The series motor in our stone saw has two field coils, one round each pole of a laminated core. Please lay out the coil. The motor's speed depends on 135 turns per pole, at 6.8 A and 50 Hz.

Datum: the motor's axis, the core's front face, and the mid-plane between the two poles.

- The core is 50 mm long and comes insulated. Its pole is 22 mm wide.
- The pole's horns reach out to 23.5 mm radius, and their tips are 12 mm from the mid-plane. The yoke's bore has a 30 mm radius.
- The armature, 21 mm in radius, is pushed through the finished stator.
- Screw heads, 8 mm across, sit on the mid-plane at 31 mm radius.
- An air baffle ends 20 mm ahead of the core. Housing webs begin 15.5 mm behind it.

Air is drawn past the coils, and cuts at full load last minutes. Two per saw makes 120,000 a year.

135 turns have to fit between horn and yoke and then cross both ends of the core without touching the armature. The coil is wound in place with enamelled copper wire, because a finished coil this full would not pass the horns.

Each side fills the space from 23.5 to 30 mm radius and stops 13 mm from the mid-plane, just behind the horn's tip. That is about 111 mm². With 0.8 mm wire the copper takes 135 × 0.50 = 68 mm², or 61%. The wire carries 6.8 / 0.50 = 13.5 A/mm², which relies on the moving air and on short cuts.

Past the core the turns arch over the pole in a band from 21.8 to 30 mm radius, 15 mm long and flattened at the top. Even there its section, about 7.2 × 15 = 108 mm², holds the 68 mm² of copper. Taut wire would not arch by itself: it would run straight across, as near as 13 mm to the axis and in the armature's way. Removable forms at both ends must therefore hold the turns out at 21.8 mm radius until varnish has set them. The armature passes with 0.8 mm to spare, and the rear end stays 0.5 mm off the webs. The ends' rims are rounded by 2.5 mm.

CAD program (CadQuery, mm):

```python
"""Field coil."""

import cadquery as cq

STACK_L = 50
STATOR_R = 36
ROTOR_R = 21
YOKE_R = 30
HORN_R = 23.5
POLE_W = 22
COIL_END = 15
COIL_EDGE = 13
COIL_BACK = 29

coil_l = STACK_L + 2 * COIL_END

ring = (
    cq.Workplane("XY", origin=(0, 0, -COIL_END))
    .circle(YOKE_R)
    .circle(ROTOR_R + 0.8)
    .extrude(coil_l)
    .edges("%CIRCLE")
    .fillet(2.5)
)

slab = (
    cq.Workplane("XY", origin=(0, 0, -COIL_END))
    .center(0, (COIL_EDGE + COIL_BACK) / 2)
    .rect(80, COIL_BACK - COIL_EDGE)
    .extrude(coil_l)
)

pole = (
    cq.Workplane("XY")
    .circle(HORN_R)
    .extrude(STACK_L)
    .union(cq.Workplane("XY").rect(POLE_W, 2 * STATOR_R).extrude(STACK_L))
)

result = ring.intersect(slab).cut(pole)
```
